Four of these carry the rear part of a crate table; 100 are needed a year.

Heights are above the floor:
- A sill, 80 wide, rests on top. Its underside is at 620.
- An 80 mm square pad for a levelling foot is fixed below, with its top at 135.
- At 370 a round 30 mm brace meets the inner face. It has an M10 thread in its end and is pulled up by a screw from outside.
- Worst loads per leg: 4 kN down, and 0.9 kN sideways at the floor when the machine's pusher stops hard.
- Wet floor; painted after welding.

Sill and pad leave 620 - 135 = 485 for the leg, and both are 80 wide, so an 80 x 80 x 4 square tube meets them edge to edge. It is S235, sawn square and welded at both ends.

Weight is no issue: 4 kN on about 1,200 mm² is 3 MPa. The sideways load bends the leg most at the sill, 0.9 kN x 620 = 0.56 kN m, or 20 MPa.

The brace's screw has to cross the whole tube, and tightening it would pull the walls together. The 11 mm hole is therefore opened to 20.25 in the outer wall only, 235 above the leg's lower end. A thick-walled spacer of 20 mm goes in there, bears on the inner wall and takes the screw head.

The model, in OpenSCAD:

```openscad
// Table leg. Z runs up from the middle of its lower end, which stands 135 above the floor; the outer wall is at -X.

$fn = 96;
eps = 0.01;

clear_10 = 11;  // ISO 273 medium
spacer_d = 20;  // welded in, it keeps the bolt from crushing the tube
sill_h = 120;
sill_top = 740;
upright_w = 80;
upright_wall = 4;
leg_z = 135;
brace_z = 370;

module rounded_square(w, r) {
    offset(r = r) square(w - 2 * r, center = true);
}

// The cross-section of a square tube.
module stock(w, wall) {
    r = 2 * wall;
    difference() {
        rounded_square(w, r);
        rounded_square(w - 2 * wall, r - wall);
    }
}

// A round opening that starts at the point and runs along +X.
module pierce(d, point, depth) {
    translate(point)
        rotate([0, 90, 0])
            translate([0, 0, -eps])
                cylinder(d = d, h = depth + 2 * eps);
}

// A bolt hole through a tube, opened in the near wall for a spacer that bears on the far one.
module spaced_hole(point, wall, depth) {
    pierce(clear_10, point, depth);
    pierce(spacer_d + 0.25, point, wall);
}

difference() {
    linear_extrude(height = sill_top - sill_h - leg_z)
        stock(upright_w, upright_wall);
    spaced_hole([-upright_w / 2, 0, brace_z - leg_z], upright_wall, upright_w);
}
```
